On top of a drone's battery pack a thumb works a small switch under the roof. Design the piece between them, for 50,000 packs a year. From the top of the switch's plunger, which is 3.5 mm across, the roof's underside is 1.9 mm up and its outside 3.3 mm up. A round hole of 10.3 mm in the roof is centred on the plunger; its upper 0.6 mm flares to 12.3 mm at the outside. The switch's 6 mm square body, with its rivets, ends 0.6 mm below the plunger's top. It needs 2.6 N and moves 0.25 mm. The piece goes in from inside, must never fall out, and should lie flush so that it isn't pressed in a bag.

The button is held by its own shape, so it needs no fastener: a 10 mm cap in the 10.3 mm hole, with a 12 mm flange under the roof that can't pass through. It is moulded in PC-ABS and painted.

Its top is 3.3 mm above the plunger, flush with the roof. The flange's upper face is at 1.55 mm, 0.35 below the roof, so the button never jams between roof and switch. Below, the flange ends 0.55 mm above the plunger's top; the 0.25 mm stroke keeps it clear of the switch's body.

A stem 2.8 mm across reaches down to the plunger and presses on its middle, inside its 3.5 mm width. Round the stem the underside is hollow, which keeps the cap at 1.75 mm instead of a solid plug. The upper edge is bevelled by 0.4 mm. The mould parts and is gated in the flange, where the roof hides both marks.

The part in CadQuery (millimetres):

```python
"""Power button. Heights count from the drone's own zero: the top of the switch's plunger lies at z = 71.7."""

import cadquery as cq

BUTTON_D = 10
PACK_BOARD = (39.4, 76, 1)
PACK_BOARD_Z = 66.4

BUTTON_TOP, PACK_WALL = 75, 1.4
SWITCH_TOP = PACK_BOARD_Z + PACK_BOARD[2] + 4.3

r, flange = BUTTON_D / 2, BUTTON_TOP - PACK_WALL - 0.35
button = (
    cq.Workplane("XZ")
    .polyline([(0, SWITCH_TOP), (1.4, SWITCH_TOP), (1.45, flange), (r - 1.1, flange), (r - 1.1, flange - 1), (r + 1, flange - 1), (r + 1, flange), (r, flange),
               (r, BUTTON_TOP - 0.4), (r - 0.4, BUTTON_TOP), (0, BUTTON_TOP)])
    .close()
    .revolve(360, (0, 0, 0), (0, 1, 0))
)

result = button
```
